A press brake's ram is a steel plate only 100 mm thick, and a wider piston rod pushes on it near each end. This part spreads the rod's force into the ram. Sizes in mm: x outward from the rod's axis, y from the ram's middle plane, z up from the slot's floor.
- 1.6 MN downward at every stroke, from a pad of 180 diameter that has a shallow recess of 110 in its middle.
- The ram's slot runs from x −383 to its end at x 200. It has a roof at z 90 from x −383 to −203 and is open above elsewhere.
- Under the rod the slot's floor is missing from x −90 to 90.
- An M48 stud hangs from the rod through the middle. A washer of 130 on it lifts the ram from below.
- The ram may tilt slightly on the rod.
- 40 a year.

The pad is 180 across and the ram 100, so the plate is 200 deep and carries the pad's overhang on both sides. It is 90 thick, which fills the slot, and 583 long. Its inner 180 mm lie under the slot's roof, where they can be welded to it.

Under the rod it has to bridge a gap of 180. A relief 90 wide and 1 deep across the top keeps the pad off the middle, so the force enters near the gap's edges. Each half then acts about 26 mm from its edge, where without the relief it would be 43. The bending is about 0.8 MN × 26 / (146 × 89² / 6) = 108 N/mm². The pad's pressure on what is left is about 184 N/mm².

The 54 mm hole leaves 3 mm round the stud, so the ram can tilt.

S355 plate is flame-cut and faced. Seat, relief and hole are milled once it is welded in, because welding would distort them. A 3 mm bevel clears each of the slot's two inner corners. A sharp lower edge would ride on any radius left in the corner of the slot's floor; the bevel clears one of up to 3 mm. Both bevels are cut before the plate is fitted.

The model, in OpenSCAD:

```openscad
// Shoulder plate.

$fn = 96;

LENGTH = 4050;
FRAME_X = 1825;
SHOULDER_IN = 1442;
SHOULDER_W = 200;
SHOULDER_T = 90;
STUD = 48;

eps = 1;

SHOULDER_BEVEL = [for (p = [[-1, -4], [9, 6], [-1, 6]])
    [SHOULDER_IN - FRAME_X, SHOULDER_T] + p];  // clears the upper inner corner of the ram's slot and, mirrored, the lower one
SHOULDER_RELIEF = [90, 2];  // the thrust pad bears on either side of it, near the walls of the ram's pocket

// Side view of the plate, x across and z up.
module shoulder_profile() {
    difference() {
        translate([SHOULDER_IN - FRAME_X, 0])
            square([LENGTH / 2 - SHOULDER_IN, SHOULDER_T]);
        polygon(SHOULDER_BEVEL);
        translate([0, SHOULDER_T])
            mirror([0, 1])
                polygon(SHOULDER_BEVEL);
        translate([0, SHOULDER_T])
            square(SHOULDER_RELIEF, center = true);
    }
}

module shoulder_plate() {
    difference() {
        rotate([90, 0, 0])
            linear_extrude(SHOULDER_W, center = true)
                shoulder_profile();
        translate([0, 0, -eps])
            cylinder(d = STUD + 6, h = SHOULDER_T + 2 * eps);
    }
}

shoulder_plate();
```
